A boat's steering nozzle turns about an upright axis. A shaft holds it from above; this small piece guides it from below and carries its weight.

Heights are from the top of the aluminium plate under the nozzle. The plate is 3 mm thick, unscrews downward and has a 4.5 mm hole on the axis, countersunk from below. The nozzle is anodised aluminium. Its flat underside is at 7.0 mm, with a round socket 12 mm across and 7.5 mm deep.

The nozzle swings 25° each way at up to 90° a second. At full throttle the jet pushes it sideways with 107 N, shared equally by the top and bottom bearings. Everything runs under water, fresh or salt, with some grit and no grease. Dealers should be able to swap a worn one. We'll need 150 a year, plus spares.

It is a plain bearing that runs wet and unlubricated against anodised aluminium. Bronze would carry the load but would set up corrosion with the aluminium in salt water. Acetal slides well, hardly swells and turns quickly from bar. It is also the part that should wear, as it is cheap to replace.

A spigot 11.8 mm across stands in the 12 mm socket. The 0.2 mm of play lets fine grit wash out. The spigot is 6.6 mm long, so it stops 1 mm short of the socket's end and the weight rests on the collar instead.

The collar is 16 mm across and 6.9 mm high, which leaves 0.1 mm under the nozzle.

Half the side force is about 54 N. On 11.8 x 6.1 mm of bearing that is 0.75 MPa, a light load for acetal. One M4 countersunk screw from below threads into the bore. The pivot comes down with the plate, and a worn one is then unscrewed.

The part in build123d (millimetres):

```python
"""Pivot."""

from build123d import *

KEEL = 8
JET_Z = 62
NOZZLE_FLAT = 44
NOZZLE_SOCKET = 7.5
RIDE_THICK = 3
PIVOT_HIGH = JET_Z - NOZZLE_FLAT - KEEL - RIDE_THICK - 0.1
SPINDLE_D = 12


def about_z(*points):
    """The half section through (z, radius) points."""
    return Face(Wire.make_polygon([(r, 0, z) for z, r in points]))


r, top = SPINDLE_D / 2 - 0.1, PIVOT_HIGH + NOZZLE_SOCKET - 0.9
with BuildPart() as pivot:
    revolve(about_z((0, 2), (0, 8), (PIVOT_HIGH, 8), (PIVOT_HIGH, r), (top - 0.5, r), (top, r - 0.5), (top, 2)), Axis.Z)

result = pivot.part
```
